A drone's spray pump, 0.39 kg and shaking at about 58 Hz, has to hang under the tail of the plastic tank, and this piece carries it. From the outlet's centre in the tank's flat bottom, with y to the nose, the tank offers M5 threads in 20 mm pads at x ±32, centred at y -152.5, z 19.6 and y -158.6, z 41.7, on a face that leans out toward the tail at 15.5° from upright; the pump's flat top must lie at z -7 and has M4 threads at x ±30, y -131 and -91. Manoeuvres reach 2 g, chemical drips and hose water run over it, and 200 are needed a year.

The threads lie on the tank's tail face and the pump hangs below its bottom, so the bracket has to turn a corner. One bent sheet does that, laser-cut from 2 mm 5052-H32, with both ears folded up in one stroke to match the face's slope.

The ears are 20 mm wide, as wide as the pads, and 60 mm long, with two 5.5 mm holes each. The gap between them runs 8 mm past the corner, so each ear folds freely.

The flat part reaches forward to y -82, 9 mm beyond the front pump screws. With its underside at z -7, 5 mm stays free between sheet and tank. M4 button heads, 2.2 mm high, fit there, so the pump is screwed on at the bench and the bracket then goes on the tank from the tail.

At 2 g the pump weighs 7.6 N. With its centre roughly 27 mm from the bend, two 20 mm ears see about 8 MPa, which is little for the sheet, but says nothing yet about the shaking.

The pump, about 123 mm long and 50 mm high, can rock on the ears. Some 30 mm of sheet bends between the lower M5 heads and the pump's foot, so the stiffness is 70,000 x 26.7 / 30 = 62,000 N mm, or 62 N m, per radian. With about 0.0013 kg m² turning on it, the pump rocks at about 35 Hz, and lower still as the plastic wall gives. Full speed, at 58 Hz, lies well above that, but each start passes through it and slower pumping can stay there. This is still open: before the 200 are ordered, one pump must be run on a tank through its whole speed range, and its controller kept off any speed at which it rocks.

The model, in CadQuery:

```python
"""Pump bracket. Hangs from two ears on the tank's chin and reaches under its bottom."""

from math import atan2, cos, degrees, radians, sin, tan
import cadquery as cq

CLEAR = {3: 3.4, 4: 4.5, 5: 5.5, 6: 6.6}  # ISO 273 clearance holes
TANK_CHIN = [(-165, 72), (-145, 0)]
INSERT_FLANGE = 2
SHEET_T = 2
PUMP_Y = -125
PUMP_DROP = 5
PUMP_SCREWS = [(x, y) for x in (30, -30) for y in (-6, 34)]
BRACKET_W, BRACKET_END_Y, BRACKET_EAR_X, BRACKET_EAR_W, BRACKET_EAR_L, BRACKET_HOLES = 84, -82, 32, 20, 60, (27, 50)

CHIN_ANGLE = degrees(atan2(TANK_CHIN[0][1] - TANK_CHIN[1][1], TANK_CHIN[1][0] - TANK_CHIN[0][0]))
BRACKET_Z = -PUMP_DROP - SHEET_T  # its underside
EAR_OFF = INSERT_FLANGE + SHEET_T
BRACKET_KNEE_Y = TANK_CHIN[1][0] - EAR_OFF / sin(radians(CHIN_ANGLE)) - BRACKET_Z / tan(radians(CHIN_ANGLE))
EARS = cq.Plane(
    origin=(0, BRACKET_KNEE_Y, BRACKET_Z),
    xDir=(1, 0, 0),
    normal=(0, -sin(radians(CHIN_ANGLE)), -cos(radians(CHIN_ANGLE))),
)  # on the ears' outer face, y up the ear, z out
BRACKET_FORK_Y = BRACKET_KNEE_Y + 8  # the gap between the ears runs through the bend to here

ear_tip = EARS.toWorldCoords((0, BRACKET_EAR_L, 0))
ear_tip_inside = EARS.toWorldCoords((0, BRACKET_EAR_L, -SHEET_T))
knee = (BRACKET_KNEE_Y, BRACKET_Z)
knee_inside = (BRACKET_KNEE_Y + SHEET_T * tan(radians(CHIN_ANGLE / 2)), BRACKET_Z + SHEET_T)

# bent sheet, inside radius one thickness
bracket = (
    cq.Workplane("YZ")
    .polyline([
        (ear_tip.y, ear_tip.z),
        knee,
        (BRACKET_END_Y, BRACKET_Z),
        (BRACKET_END_Y, BRACKET_Z + SHEET_T),
        knee_inside,
        (ear_tip_inside.y, ear_tip_inside.z),
    ])
    .close()
    .extrude(BRACKET_W / 2, both=True)
    .edges(cq.selectors.NearestToPointSelector((0, *knee)))
    .fillet(2 * SHEET_T)
    .edges(cq.selectors.NearestToPointSelector((0, *knee_inside)))
    .fillet(SHEET_T)
)

fork = (
    cq.Workplane("XY", origin=(0, BRACKET_FORK_Y - BRACKET_W / 2, BRACKET_Z))
    .rect(2 * BRACKET_EAR_X - BRACKET_EAR_W, BRACKET_W)
    .extrude(2 * BRACKET_EAR_L)
    .edges("|Z")
    .fillet(3)
)
bracket = bracket.cut(fork)

bracket = (
    bracket.copyWorkplane(cq.Workplane(EARS))
    .pushPoints([(side * BRACKET_EAR_X, y) for side in (1, -1) for y in BRACKET_HOLES])
    .hole(CLEAR[5], SHEET_T + 0.5)
)

bracket = (
    bracket.copyWorkplane(cq.Workplane("XY", origin=(0, PUMP_Y, BRACKET_Z + SHEET_T)))
    .pushPoints(PUMP_SCREWS)
    .hole(CLEAR[4], SHEET_T + 0.5)
)

result = bracket
```
